Heights are measured from the seat under the bolt's head.

- Joins the two halves of hedge shears and lets a hand knob set the blade pressure.
- Head: sits in a hexagon pocket 13.3 mm across flats and 4 mm deep, which must keep it from turning.
- Two blades with 8 mm reamed holes lie from 2.5 to 9.5 mm; the upper one swings on it through 30 degrees.
- Two washers and a disc spring (8.2 mm bore) lie between 12 and 15.5 mm. The washers have 8 mm holes with two flats 6.35 mm apart and must not turn on the bolt.
- An M6 x 1 lock nut sits from 19 to 26 mm; a cap closes the space at 30.9 mm.
- Loads: 1,150 N sideways where the blades meet; 155 N along the axis, rising to 550 N in a hard cut.
- Greased, used outdoors; 50,000 a year.

The blades need a hard, smooth journal and the nut needs a strong thread. At this volume both come from one cold-headed blank: 23MnB4 wire, thread rolled, hardened to class 10.9 and zinc plated.

The shoulder is 7.86 mm, which leaves the blades 0.14 mm of play. The side load bends it by at most 1,150 x 3.5 = 4,000 N·mm, or about 84 MPa, so wear matters more than strength.

The head is a 13 mm hexagon, 4 mm high, flush in its pocket. Two flats 6.2 mm apart start at 11 mm: above the blades, which keep a full round bearing, and below the first washer.

The shoulder ends at 15.5 mm, level with the top washer. A 2 mm cone leads to the thread, which runs from 18 to 27 mm and so passes right through the nut's locking ring.

CAD program (CadQuery, mm):

```python
"""Pivot bolt. Its origin lies under the head."""

import math

import cadquery as cq

PIVOT_D, PIVOT_PLAY = 8, 0.14
BOLT_L, BOLT_SHOULDER, BOLT_CONE, BOLT_THREAD, BOLT_AF, BOLT_HEAD_H = 27, 15.5, 2, 9, 13, 4
THREAD_D, THREAD_BLANK, SHOULDER_R = 6, 5.35, (PIVOT_D - PIVOT_PLAY) / 2
BOLT_HEAD = [(0, -BOLT_HEAD_H), (6.3, -BOLT_HEAD_H), (7.6, 0.7 - BOLT_HEAD_H), (7.6, 0), (SHOULDER_R + 0.2, 0)]  # radius, height
BOLT_SHANK = [(SHOULDER_R, 0.2), (SHOULDER_R, BOLT_SHOULDER), (THREAD_BLANK / 2, BOLT_SHOULDER + BOLT_CONE), (THREAD_BLANK / 2, BOLT_L), (0, BOLT_L)]
FLATS_AF = 6.2
FLATS_FROM = 11

thread = cq.Workplane("XY", origin=(0, 0, BOLT_L)).circle(THREAD_D / 2).extrude(-BOLT_THREAD)
hexagon = cq.Workplane("XY").polygon(6, BOLT_AF / math.cos(math.pi / 6)).extrude(BOLT_L, both=True)
flats = (
    cq.Workplane("XY", origin=(0, 0, FLATS_FROM))
    .circle(PIVOT_D)
    .rect(FLATS_AF, PIVOT_D)
    .extrude(BOLT_L)
)

bolt = (
    cq.Workplane("XZ")
    .polyline(BOLT_HEAD + BOLT_SHANK)
    .close()
    .revolve(360, (0, 0, 0), (0, 1, 0))
    .union(thread)
    .intersect(hexagon)
    .cut(flats)
)

result = bolt
```
